Under the rice feeder of a forming machine lies a bay with motors and gears. This piece roofs the bay, so that vinegar water dripping from the feeder runs out at the front. It carries no load but stays wet and is never taken out for washing.

All sizes are in mm, with x from the machine's rear face (forward is negative), y from its middle and z from the counter. The bay lies between two steel plates, 2.5 thick, with inner faces at y ±80. Each plate has two slots for this piece, sloping at 42 degrees, 12.4 long in x and 3.5 high measured upright, with their middles at x -112, z 297.7 and x -32, z 369.6. The feeder's floor above runs from x -159.7, z 264 through x -129.9, z 285 to x -17.5, z 386. Its rear wall is at x -14; its rim's underside is at z 413 and ends at x -12.9. Behind the feeder stands an upright tube, whose front is at x -11.2. The nearest drive parts below are a sheet edge at x -137, z 272 and a motor's corner, rounded at 4 mm about x -66, z 330. Water must fall in front of a cover whose face is at x -149 and whose top is at z 263.7. Yearly need: 2,400.

Measured upright, there are only 7 to 8 mm between the feeder's floor and the drive parts nearest to it, so the liner has to follow that floor closely. I give it the same two slopes, about 35 degrees in front and 42 behind, with 2.2 mm of air above and a floor 2.7 mm thick, both measured upright. Injection-moulded ABS makes this bent tray with its walls in one shot.

Lips along both sides stand 5 mm above the floor. They turn water inward and give a bead of silicone something to seal against the plates. A moulding this wide varies by about ±0.3 mm, so with only 0.05 mm a side between plates 160 apart, many would jam. I make the liner 159.2 wide, which leaves 0.4 mm a side, and 0.25 mm on the widest moulding. The silicone fills this gap, and goes on up the ends of the rear wall. The rear wall rises to z 412.5, just under the feeder's rim, and holds back what lands in front of it. But the rim ends above the wall's top, which runs from x -13.1 to -11.8, and from a flat top a drop off the rim's edge could run down behind, into the bay. So the top has a bevel of 1.1 mm at 45 degrees, falling toward the feeder. Its crest begins at x -12.0, 0.9 mm behind the rim's edge, and the drop lands on the slope and runs forward.

The front edge reaches x -153, 4 mm beyond the cover's face, and drips clear of it. A short web hangs down just behind that face and narrows the gap to the cover's top to 0.3 mm. Two tabs on each side, 12 mm long in x, enter slots in the plates and hold the liner in place.

The model, in build123d:

```python
"""Drip liner. Roofs the drive bay from plate to plate, and sheds what drips from the feeder forward, over the face cover."""

import math
from build123d import *

THIN = 2.5  # half of it is the radius of inside corners
DRAFT = 1
FINE_DRAFT = 0.55  # polished faces and deep cores
THIN_ROOT = THIN / 2
HEAD_LOW = 264
SUPPLY = [(260.5, -209.3, -159.8, 62.5, 6), (264, -209.4, -159.7, 63, 6), (285, -211.3, -129.9, 69.8, 6), (386, -212.3, -17.5, 70.8, 6), (403.5, -212.5, -17.3, 71, 6)]
LINER_X, LINER_TOP, LINER_GAP, LINER_T, LINER_LIP = (-153, -13.3), 412.5, 2.2, 2.7, 5  # the drip liner's gap, floor and lips are measured upright
LINER_TABS, LINER_TAB = (-112, -32), (12, 3)
FACE_X = -149
PLATE_T = 2.5
PLATE_Y = 80


def flanked(half):
    """A closed outline from its half at +u."""
    return half + [(-u, v, *r) for u, v, *r in half[::-1]]


def level(z):
    return Plane.XY.offset(z)


def across(x):
    """Sketches in y and z; extrudes toward the rear."""
    return Plane.YZ.offset(x)


def along(y):
    """Sketches in x and z; extrudes toward -y."""
    return Plane.XZ.offset(-y)


def outline(plane, corners):
    """A face through corners (u, v), or (u, v, radius) where they are rounded."""
    with BuildSketch(plane) as face:
        Polygon(*[c[:2] for c in corners], align=None)
        for radius in {c[2] for c in corners if len(c) > 2}:
            fillet([v for v in face.vertices() if any(c[2:] == (radius,) and math.dist(c[:2], (v.X, v.Y)) < 1e-4 for c in corners)], radius)
    return face.sketch


def oblong(plane, u0, u1, v0, v1, radius=0):
    return outline(plane, [(u, v, radius) if radius else (u, v) for u, v in ((u0, v0), (u1, v0), (u1, v1), (u0, v1))])


def drafted(sketch, amount, angle=DRAFT, edge=0, mode=Mode.ADD):
    """Extrudes with walls that lean in by angle, and rounds the far edges."""
    solids = []
    for face in sketch.faces():
        way = face.normal_at() * math.copysign(1, amount)
        with BuildPart() as prism:
            extrude(face, amount=abs(amount), dir=way)
            ends = prism.faces().sort_by(Axis(face.center(), way))
            draft(ends[1:-1], Plane(face.center(), z_dir=way), angle)
            if edge:
                fillet(prism.faces().sort_by(Axis(face.center(), way))[-1].edges(), edge)
        solids.append(prism.part)
    add(solids, mode=mode)


def liner_under(x):
    """The height of the drip liner's underside, which follows the feeder's floor."""
    (z0, _, x0, *_), (z1, _, x1, *_) = SUPPLY[1:3] if x < SUPPLY[2][2] else SUPPLY[2:4]
    return z0 + (z1 - z0) * (x - x0) / (x1 - x0) - LINER_GAP - LINER_T


def liner_line():
    return [(x, liner_under(x)) for x in (LINER_X[0], SUPPLY[2][2], LINER_X[1] + 0.1)]


def liner_tabs(plane, play=0):
    half, high = LINER_TAB[0] / 2 + play, LINER_TAB[1] + 1.3 * play
    return [outline(plane, [(x + dx, liner_under(x + dx) + dz) for dx, dz in ((-half, -1.3 * play), (half, -1.3 * play), (half, high), (-half, high))]) for x in LINER_TABS]


half, high, rear, foot = PLATE_Y - 0.4, LINER_T + LINER_LIP, LINER_X[1], liner_line()[-1][1]  # silicone fills the gap to the plates
with BuildPart() as liner:
    loft([outline(across(x), flanked([(half, z), (half - 0.15, z + high), (half - 1.5, z + high), (half - 3, z + LINER_T, THIN_ROOT)])) for x, z in liner_line()], ruled=True)
    drafted(oblong(level(foot), rear - 0.1, rear + 1.8, -half, half), LINER_TOP - foot, FINE_DRAFT)
    chamfer(liner.faces().sort_by(Axis.Z)[-1].edges().sort_by(Axis.X)[0], 1.1)  # sheds drops from the feeder's rim forward
    for side in (1, -1):  # tabs that enter the side plates
        for tab in liner_tabs(along(side * (half - 1))):
            extrude(tab, amount=PLATE_T + 0.8, dir=(0, side, 0))
    drafted(oblong(level(HEAD_LOW), FACE_X + 0.5, FACE_X + 2.2, 1 - half, half - 1), liner_under(FACE_X + 2.2) + 0.2 - HEAD_LOW, -DRAFT)  # narrows the gap to the face cover to 0.3
    across_it = liner.edges().filter_by(Axis.Y).filter_by(lambda e: e.length > half)
    roots = [(x, liner_under(x)) for x in (FACE_X + 0.5, FACE_X + 2.2)] + [(rear, foot + LINER_T)]
    fillet([across_it.sort_by_distance((x, 0, z))[0] for x, z in roots], THIN_ROOT)

result = liner.part
```
